A nailing gantry's bridge runs along two beams of 100 mm square tube with 5 mm walls, 5,500 mm long. This piece lies on a beam and gives its running gear something to screw into.

- Datum: middle of the beam's length; y = 0 at the middle of the gear rack.
- The rack covers y -12 to 12, the rail's risers y 12 to 52.
- Rail screws: M6 at y = 37, in eight lengths of 660 mm, at ±60, ±180 and ±300 from each length's middle. They enter 9 mm.
- End stops: M10 at y = 32, x = ±2,674 and ±2,698, also entering 9 mm.
- Each end stop takes a 4 kN blow 62 mm above this piece. Its screws stand 68 and 44 mm from its heel.
- A 2 mm resin bed on top takes up unevenness.
- 12 a year.

The beam's wall is too thin for these threads, so the pad's main job is depth. At 10 mm it holds the 9 mm that every screw enters.

The worst screw is the front one of an end stop: 4,000 x 62 = 248 N·m about the heel puts about 2.6 kN on it, or 45 MPa in an M10.

The resin bed levels whatever lies above, so the faces need no machining. Bright S235 flat bar, 70 x 10 mm, is sawn to 5,490 mm and tapped. Its width runs from y = -18 to 52: flush with the risers on one side and 6 mm past the rack on the other. The rail's threads therefore lie 20 mm off the pad's centreline and the stops' 15 mm. There are 48 M6 and four M10, all right through.

The model, in build123d:

```python
"""Rail pad. Stitch-welded on a beam, and tapped for the screws that hold rail, risers and end stops.

The origin is the middle of its underside, 17 mm from the rack's middle: y = 0 here is y = 17 in the brief.
"""

from build123d import *

PAD_L = 5490
PAD_W = 70
PAD_T = 10
RISER_L = 660
RISER_W = 40
RISER_COUNT = 8
RISER_X = [(k - (RISER_COUNT - 1) / 2) * RISER_L for k in range(RISER_COUNT)]
RAIL_PITCH, X_RAIL_L = 60, 5320
RACK_W = 24
RAIL_BESIDE = 37
RISER_BESIDE = (RACK_W + RISER_W) / 2
STOP_X = X_RAIL_L / 2 + 2
STOP_HOLES = (12, 36)


def holes_along(pitch, count):
    return [(k - (count - 1) / 2) * pitch for k in range(count)]


PAD_BESIDE = RISER_BESIDE + (RISER_W - PAD_W) / 2
RISER_SCREWS = holes_along(2 * RAIL_PITCH, 6)  # every second hole of the rail
X_RAIL_SCREWS = [x + u for x in RISER_X for u in RISER_SCREWS]
STOP_SCREW_X = [side * (STOP_X + x) for side in (-1, 1) for x in STOP_HOLES]

with BuildPart() as part:
    with BuildSketch():
        Rectangle(PAD_L, PAD_W)
        with Locations(*((x, RAIL_BESIDE - PAD_BESIDE) for x in X_RAIL_SCREWS)):
            Circle(3, mode=Mode.SUBTRACT)
        with Locations(*((x, RISER_BESIDE - PAD_BESIDE) for x in STOP_SCREW_X)):
            Circle(5, mode=Mode.SUBTRACT)
    extrude(amount=PAD_T)

result = part.part
```
